- Links a toy robot's hip to its shoulder, so that the arm swings as the leg does.
- Datum: the lower pin, at the rod's face nearest the robot's middle.
- Two parallel pins, each 4 mm across and 3.3 long, with a screw's washer closing the free end. The upper pin is 65.4 away along the rod, and its seat is 14 further out than the lower one. The lower pin is ABS, the upper one acetal.
- Both pins turn about 11 degrees or less each way, one or two times a second, without grease.
- The rod moves 1.5 up and down. A connector stands beside it, 55.6 to 61.4 above the datum, and reaches 10.25 out; keep 2 clear.
- A slipping clutch at the shoulder limits the force to 9.3 N, push or pull.
- 200,000 a year.

The pins are 14 mm out of line, so a flat link won't do. This rod has a short straight foot at each end, 5 mm long, and slants between them. The eyes lie square on their pins, and the slant carries the rod past the connector with a little over 2 to spare at the worst point of its stroke.

Acetal is the choice for dry, slow pivots. The upper pin is acetal too, and like on like wears faster and may squeak. But 9.3 N on 4 × 3 mm is only 0.8 MPa, at some 3 mm a second, which a toy's pivot can bear. The eyes are 7 across and 3 thick, with 4.2 bores: 0.2 of play on the pin, and 0.3 between seat and washer.

At 9.3 N a shank of 3.4 × 3 is ample. At a knee the force acts about 1.1 off centre, which with the direct load gives some 3 MPa. Anything thinner would save little and be harder to fill over this length. It is moulded in one piece, with a parting that follows the slant, so no slide is needed.

The part in CadQuery (millimetres):

```python
"""Arm rod, lying on its inner face. The origin is the brief's datum; y runs up the rod to the upper pin, z away from the robot's middle."""

import math
import cadquery as cq

PLAY = 0.15  # a side, between moulded pieces that move
RUN = 0.2
LEG_Y = -11  # the hip lies this far forward of the shoulder
HIP_Z = 96
SHOULDER_Z = 161
ROD_T, ROD_W, EYE_D, ROD_PIN, ROD_KNEE = 3, 3.4, 7, 4, 5  # the rod slants outward between its knees
LEVER_X = 5.6
LEVER_R = 10.5
CRANK_R = 7.5
CRANK_X = 19.6
ROD_X, ROD_HEAD_X = LEVER_X - PLAY - ROD_T, CRANK_X - PLAY - ROD_T


def bore(body, d, y, z0, z1, lead=0.25):
    """A through hole with a lead-in at each end."""
    wide = d / 2 + lead
    profile = [(0, z0), (wide, z0), (d / 2, z0 + lead), (d / 2, z1 - lead), (wide, z1), (0, z1)]
    hole = cq.Workplane("XZ", origin=(0, y, 0)).polyline(profile).close().revolve(360, (0, 0), (0, 1))
    return body.cut(hole)


ROD_FOOT, ROD_HEAD = (LEG_Y + LEVER_R, HIP_Z), (-CRANK_R, SHOULDER_Z)


def rod_line(z):
    """The rod from the side, z above its inner face."""
    long, rise = math.dist(ROD_FOOT, ROD_HEAD), ROD_HEAD_X - ROD_X
    return [(0, z), (ROD_KNEE, z), (long - ROD_KNEE, rise + z), (long, rise + z)]


inner, outer = rod_line(0), rod_line(ROD_T)
rod = cq.Workplane("YZ").polyline([*inner, *reversed(outer)]).close().extrude(ROD_W / 2, both=True)
for y, z in (inner[0], inner[-1]):
    rod = rod.union(cq.Workplane("XY", origin=(0, y, z)).circle(EYE_D / 2).extrude(ROD_T))
    rod = bore(rod, ROD_PIN + RUN, y, z, z + ROD_T, 0.3)

result = rod
```
